Inside an oil-filled gear case, a crank above the input shaft slides a pair of gears between two speeds. Your part is the finger that hangs from the crank arm and moves the gears; 300 a year.

Datum: the underside of the arm. The arm is an 8 mm steel plate with a 12.2 mm hole, 100 mm from the crank's axis, and it may be welded on top. It swings 0.5 mm under the case's cover, so the weld may not stand proud by more than that. The shaft's axis lies 100.5 mm below the datum, directly under the hole in mid-stroke. The gears have a groove 20 mm wide, 44 mm in diameter at its floor, between collars of 56 mm. They turn at up to 1,375 rpm. The crank swings 12.1 degrees each way, moving the gears 21 mm each way.

A rough pull on the lever puts 490 N on the finger, along the shaft.

The groove rubs past at 1,375 rpm, so the working end must be hard while the top must weld. I turn the finger from 16MnCr5 and case-harden only its head.

The head is round, 19.5 mm across. A round head keeps the same 0.5 mm of play as the crank turns, where a flat one would jam at 12 degrees. It ends 77 mm below the arm, which puts it 4.5 mm into the groove and leaves 1.5 mm above the floor.

Above the head the shank is 16 mm. At the top a 12 mm spigot, 7 mm long, enters the arm's hole and stays 1 mm below its upper face, which leaves a recess for the weld. The weld is dressed flush, to pass under the cover. The shoulder seats against the arm.

The pull bends the top with 490 N × 75 mm = 37 N m. If the spigot carried it alone, that would be about 216 MPa, which the unhardened core can take.

CAD program (CadQuery, mm):

```python
"""Shift finger. z runs up from the head's free end; the brief's datum, the underside of the arm, is at z = 77."""

import cadquery as cq

EDGE = 0.5

result = (
    cq.Workplane("XY")
    .circle(19.5 / 2)
    .extrude(24)
    .edges("%CIRCLE")
    .chamfer(EDGE)
    .faces(">Z")
    .workplane()
    .circle(16 / 2)
    .extrude(77 - 24)
    .faces(">Z")
    .edges()
    .chamfer(EDGE)
    .faces(">Z")
    .workplane()
    .circle(12 / 2)
    .extrude(84 - 77)
    .faces(">Z")
    .edges()
    .chamfer(EDGE)
)
```
